Support for the front end of a table's lead screw, in a desktop engraver. The screw is 8 mm across and turns in a 688 bearing, 8 x 16 x 5 mm. It floats lengthwise, because the motor at the other end takes the thrust, so the block sees under 10 N, radially.

From the screw's axis, the frame member's top face is 20 mm below. That member runs across the screw and is 20 mm wide, with a slot for M5 nuts along its middle. The screw ends 9.5 mm in front of the slot's centre line. Rod supports begin 39 mm to each side, and the table passes 22 mm above.

M5 screws are driven from above, with 10 mm washers. The bearing must be replaceable. Yearly need: 3,000.

A round housing on a foot suits the slot across the screw, with one M5 screw on each side. It is moulded in ABS, 14 mm thick along the screw, so it stands wholly on the 20 mm member.

The housing is 23 mm wide. That leaves over 2.6 mm of plastic outside the snap ring's groove, which is 17.7 mm across. The washers decide the foot: to lie beside the housing they need the holes 33.6 mm apart, and the foot becomes 44 mm wide, well inside the rod supports. Under each washer is 5 mm of plastic, which bears 15 MPa at 0.8 N m. A window between foot and ring removes the thick middle.

The bearing's seat is bored to 15.92 mm after moulding. The bearing goes in from the inner side against a shoulder, and the snap ring behind it comes out for a change. The screw's end stands 2.5 mm out of the front face through a 9.6 mm hole.

The model, in build123d:

```python
"""Pillow block."""

import math
from collections import namedtuple
from build123d import *

M5_CLEAR = 5.5
M5_GRIP = 5  # the plastic under an M5 x 10 and its washer; at 0.8 N m it bears 15 MPa
LEAD_IN = 0.5
PRESS = 0.08  # by which the bored seat is smaller than the bearing
EDGE_BREAK = 0.6
DRAFT = 1
CORE_DRAFT = 0.6  # of the window and the screw holes
ROOT = 1  # radius at a pocket's floor
SUPPORT_CENTRE = 20
SUPPORT_T = 14
BEARING_D, BEARING_W = 16, 5
BEARING_SUNK = 2  # behind the outer face
BEARING_RELIEF = (12.5, 0.6)  # clears the inner ring
SNAP_WIRE = 1.6
SNAP_GROOVE = (17.7, 1.7)  # across, wide
SNAP_AT = BEARING_SUNK + BEARING_W + SNAP_WIRE / 2
SCREW_END_HOLE = 9.6
PILLOW_W = 23
PILLOW_FOOT = 44
PILLOW_HOLES = 33.6
PILLOW_WINDOW = 17
HOLDER_HEAD_T = 10.5
LOW = (Align.CENTER, Align.CENTER, Align.MIN)
HIGH = (Align.CENTER, Align.CENTER, Align.MAX)
Y = Vector(0, 1, 0)
SIDES = (-1, 1)
Seat = namedtuple("Seat", "mouth d depth")  # a bore that is cut to size after moulding


def polar(radius, degrees):
    return radius * math.cos(math.radians(degrees)), radius * math.sin(math.radians(degrees))


def bore(mouth, d, depth, lead_in=LEAD_IN):
    """A flat-bottomed hole under the plane mouth, with a lead-in."""
    with Locations(mouth):
        Cylinder(d / 2, depth, align=HIGH, mode=Mode.SUBTRACT)
        if lead_in:
            Cone(d / 2, d / 2 + lead_in, lead_in, align=HIGH, mode=Mode.SUBTRACT)


def both_sides(half):
    return [*half, *[(-u, v) for u, v in reversed(half)]]


def lean(height, degrees=CORE_DRAFT):
    """How far a drafted face moves aside over its height."""
    return height * math.tan(math.radians(degrees))


def cored(mouths, depth, root=ROOT):
    """The rooms that drafted cores leave above the sketch mouths, with rounded floors."""
    rooms = []
    for mouth in mouths.faces():
        way = Axis(mouth.center(), mouth.normal_at())
        with BuildPart() as room:
            extrude(mouth, amount=depth)
            draft(room.faces().filter_by(way, reverse=True), Plane(way.position, z_dir=way.direction), CORE_DRAFT)
            if root:
                fillet(room.faces().filter_by(way).sort_by(way)[-1].edges(), root)
        rooms.append(room.solid())
    return Part(rooms)


def cored_bore(floor, d, depth):
    """A drafted round room above the plane floor, where it is d across."""
    with Locations(floor):
        Cone(d / 2, d / 2 + lean(depth), depth, align=LOW, mode=Mode.SUBTRACT)


PILLOW_SEAT, HOLDER_SEAT = (Seat(Plane.XY.offset(t), BEARING_D - PRESS, t - BEARING_SUNK) for t in (SUPPORT_T, HOLDER_HEAD_T))


def bearing_shoulder():
    """Behind the outer face, which is z = 0."""
    bore(Plane.XY.offset(BEARING_SUNK), *BEARING_RELIEF, lead_in=0)
    bore(Plane.XY.offset(BEARING_SUNK), SCREW_END_HOLE, BEARING_SUNK, lead_in=0)


def pillow_block_body():
    """The screw runs along z, the foot lies toward -y; the sides are drafted from the foot."""
    sole, instep = -SUPPORT_CENTRE, M5_GRIP - SUPPORT_CENTRE
    shoulder = polar(PILLOW_W / 2, DRAFT)
    with BuildSketch() as window:
        with Locations((0, instep)):
            Rectangle(PILLOW_WINDOW, -instep, align=(Align.CENTER, Align.MIN))
        Circle(PILLOW_W / 2, mode=Mode.SUBTRACT)
        fillet(window.vertices().filter_by(lambda v: abs(v.X) > 1), LEAD_IN)
    with BuildPart() as block:
        with BuildSketch():
            with BuildLine():
                half = [shoulder, (shoulder[0] + lean(shoulder[1] - instep, DRAFT), instep), (PILLOW_FOOT / 2 - lean(M5_GRIP, DRAFT), instep), (PILLOW_FOOT / 2, sole)]
                Polyline(*both_sides(half))
                CenterArc((0, 0), PILLOW_W / 2, DRAFT, 180 - 2 * DRAFT)
            make_face()
        extrude(amount=SUPPORT_T)
        chamfer(block.faces().sort_by(Axis.Z)[0].edges(), EDGE_BREAK)
        add(cored(window.sketch, SUPPORT_T, root=0), mode=Mode.SUBTRACT)
        bearing_shoulder()
        for side in SIDES:
            cored_bore(Plane((side * PILLOW_HOLES / 2, instep, SUPPORT_T / 2), z_dir=-Y), M5_CLEAR, M5_GRIP)
    return block.part


body = pillow_block_body()
seat = PILLOW_SEAT

with BuildPart() as housing:
    add(body)
    bore(*seat)
    bore(Plane.XY.offset(SNAP_AT + SNAP_GROOVE[1] / 2), *SNAP_GROOVE, lead_in=0)

result = housing.part
```
